When a centrifuge lid closes, this part enters the lock and is caught by a hook. It hangs from the lid's steel plate on two M4 screws, 16 and 28 mm right of the lock's centre plane and 282 mm in front of the hinge axis.

Depths are from the plate's underside, lid closed:
- The hook is 3 mm thick and lies across the centre plane, 290 mm in front of the hinge. Its catching face is 36.9 mm down, and its nose fills the 7 mm above that.
- A guide slot, 4.2 mm wide in 2 mm steel, lies 271 to 273 mm in front of the hinge. Its floor, 44 mm down, stops a lid that is pressed too far.
- The deck opening is 8 mm wide and 40 mm long, centred 282 mm in front.
- The lever of the switch that senses the closed lid crosses the centre plane 276 to 280 mm in front of the hinge. Free, it stands 39 mm down; the part must hold it 43 mm down.

A 100 N pull at the lid's front edge puts 107 N on the hook. A 100 N push there puts 114 N on the slot's floor. The part is in reach when the lid is open, and ethanol gets on it. 3,000 a year.

The screws sit to one side of the hook, so the part is an angle: a flange under the lid plate and a tongue down the centre plane. It is laser cut from 3 mm S235, bent once, tumbled because hands can reach it, and zinc plated.

The pull bends the flange most at the first screw. There 107 × 16 / (19.5 × 3² / 6) = 59 MPa, against a yield of 235 MPa.

The tongue is 24 mm wide. A notch, 12 mm high and 9 mm deep, opens at its front edge and takes the hook's nose. The bar left below it is 6 mm high, with its top edge 37 mm down, 0.1 mm below the catching face. It sees 107 × 4.8 / (3 × 6² / 6) = 29 MPa.

The tongue ends 43 mm down, so it presses the switch's lever down by the 4 mm needed, and the lid can go about 1 mm further before it lands on the slot's floor. A 114 N push then gives 114 / (3 × 2) = 19 MPa.

The part in build123d (millimetres):

```python
"""Striker, lid closed, in the machine's coordinates: the lid plate's underside is at z = 217, the hinge axis at y = 327,
the lock's centre plane at x = 0; the front is toward -y."""

from build123d import *

CUT = Mode.SUBTRACT
PLATE = 3
LID_Z = 217
PIVOT_Z = 145
HOOK_ARM = 35
STRIKER_Y, STRIKER_W, STRIKER_BAR = 45, 24, 6
STRIKER_BOLTS = [(x, STRIKER_Y) for x in (16, 28)]
STRIKER_Z = PIVOT_Z + HOOK_ARM - STRIKER_BAR


def folded(plane, points, t, start, end):
    """Sheet along a middle line, bent to an inside radius of one thickness, from start to end along the plane's normal."""
    with BuildPart() as sheet:
        with BuildSketch(plane.offset(start)):
            with BuildLine():
                FilletPolyline(*points, radius=1.5 * t)
            trace(line_width=t)
        extrude(amount=end - start, dir=plane.z_dir)
    return sheet.part


def bore(plane, points, d, depth):
    """Holes that reach depth to both sides of a plane, to be cut from a piece."""
    with BuildPart() as holes:
        with Locations(*[plane * Pos(p) for p in points]):
            Cylinder(d / 2, 2 * depth)
    return holes.part


def level(z):
    return Plane.XY.offset(z)


def upright(y):
    """The plane x, z at y; its normal points to the front."""
    return Plane.XZ.offset(-y)


with BuildPart() as striker:
    add(folded(upright(STRIKER_Y), [(0, STRIKER_Z), (0, LID_Z - PLATE / 2), (35, LID_Z - PLATE / 2)], PLATE, -STRIKER_W / 2, STRIKER_W / 2))
    with BuildSketch(Plane.YZ):
        with Locations((STRIKER_Y - STRIKER_W / 2, STRIKER_Z + STRIKER_BAR)):
            RectangleRounded(18, 12, 1.5, align=(Align.CENTER, Align.MIN))
    extrude(amount=PLATE, both=True, mode=CUT)
    add(bore(level(LID_Z), STRIKER_BOLTS, 4.5, PLATE), mode=CUT)

result = striker.part
```
